The skirt closes the lower front of a driverless pallet truck. Heights are from the floor; x runs forward from the housing's rear face, y from the middle line.

- It joins the housing's side walls, whose front edges are at x = 197 and outer faces at y = ±360. The hood's lower edge is at height 221.
- Frame plates inside meet its front at x = 385.
- A safety scanner stands upright at x = 337, y = ±307. Its window spans heights 110 to 140, and it needs at least 220° of free view round the corner.
- A lamp strip runs round each front corner at height 187. Its lead must get inside at x = 285.
- For a wheel change, a jack with a 25 mm high toe lifts one side of the 260 kg truck by the lower edge.
- 300 a year.

One band of 5 mm S235 goes round the front, laser-cut flat and then rolled at two corners of 90 mm radius. All openings are cut in the blank, so the rolled part needs no machining.

The lower edge is at 35 mm, which lets the 25 mm toe under. Half the truck is about 1.3 kN, and the edge takes it in the plane of the sheet. The top at 220 mm stops 1 mm under the hood.

Each scanner slot runs round its corner from x = 215 to y = 185, at heights 108 to 160. From the scanner's axis its ends open 223°. An 18 mm strip behind each slot and the 370 mm of full front between them tie the upper and lower bands together.

A 10 mm hole on each side takes a lamp lead. The cut edges are broken by 0.25 mm, because hands meet them.

The model, in build123d:

```python
"""Skirt. A toe jack goes under its sides for a change of wheel."""

from build123d import *

Y = Vector(0, 1, 0)
SIDES = (-1, 1)
EDGE_BREAK = 0.25  # on the cut edges of plates that are too large to tumble
HALF = 360
UNDERSIDE = 35
SEAM_LOW = 197
SKIRT_T, SKIRT_TOP, SKIRT_FRONT, SKIRT_R = 5, 220, 390, 90
SCAN_SLOT_Z = (108, 160)
SCAN_SLOT_X = 215
SCAN_SLOT_Y = 185
LAMP_Z = 187
LAMP_LEG = 25
GROMMET_D = 10


def outline(*corners):
    """A face through corners (u, v) or (u, v, radius)."""
    with BuildSketch() as face:
        points = [c[:2] for c in corners]
        turn = sum(a[0] * b[1] - a[1] * b[0] for a, b in zip(points, points[1:] + points[:1]))
        Polygon(*(points if turn > 0 else points[::-1]), align=None)
        for u, v, *radius in corners:
            if radius:
                fillet(face.vertices().sort_by_distance((u, v, 0))[0], radius[0])
    return face.sketch


def mirrored(*corners, axis=1):
    """The corners of one half followed by those of the other, with that coordinate turned round."""
    return [*corners, *[(*c[:axis], -c[axis], *c[axis + 1:]) for c in reversed(corners)]]


def block(x, y, z):
    """A box between pairs of coordinates."""
    return Solid.make_box(abs(x[1] - x[0]), abs(y[1] - y[0]), abs(z[1] - z[0]), Plane((min(x), min(y), min(z))))


def rod(d, start, way, length):
    return Solid.make_cylinder(d / 2, length, Plane(start, z_dir=way))


def creases(part, inside=True):
    """The edges where two faces meet in an inside corner, or in an outside one."""
    first, found = {}, []
    for face in part.faces():
        for edge in face.edges():
            other = first.setdefault(edge, face)
            if other is not face:
                turn = other.normal_at(edge @ 0.5).cross(face.normal_at(edge @ 0.5)).dot(edge % 0.5)
                found += [edge] * (turn > 0.2 if inside else turn < -0.2)
    return found


def cut_edges(part):
    """The square edges that the laser leaves, but for the rims of round holes."""
    return [edge for edge in creases(part, inside=False) if not edge.is_closed]


def skirt_face(inset, rear):
    """The skirt's plan."""
    return outline(*mirrored((rear, HALF - inset), (SKIRT_FRONT - inset, HALF - inset, SKIRT_R - inset)))


LAMP_WAY = (SKIRT_FRONT - SKIRT_R - LAMP_LEG + 10, LAMP_Z)
brushed = True

with BuildPart() as part:
    with BuildSketch(Plane.XY.offset(UNDERSIDE)):
        add(skirt_face(0, SEAM_LOW))
        add(skirt_face(SKIRT_T, 0), mode=Mode.SUBTRACT)
    extrude(amount=SKIRT_TOP - UNDERSIDE)
    add([block((SCAN_SLOT_X, SKIRT_FRONT), (s * SCAN_SLOT_Y, s * HALF), SCAN_SLOT_Z) for s in SIDES], mode=Mode.SUBTRACT)
    add(rod(GROMMET_D, (LAMP_WAY[0], -HALF, LAMP_Z), Y, 2 * HALF), mode=Mode.SUBTRACT)
    if brushed:
        chamfer(cut_edges(part.part), EDGE_BREAK)

result = part.part
```
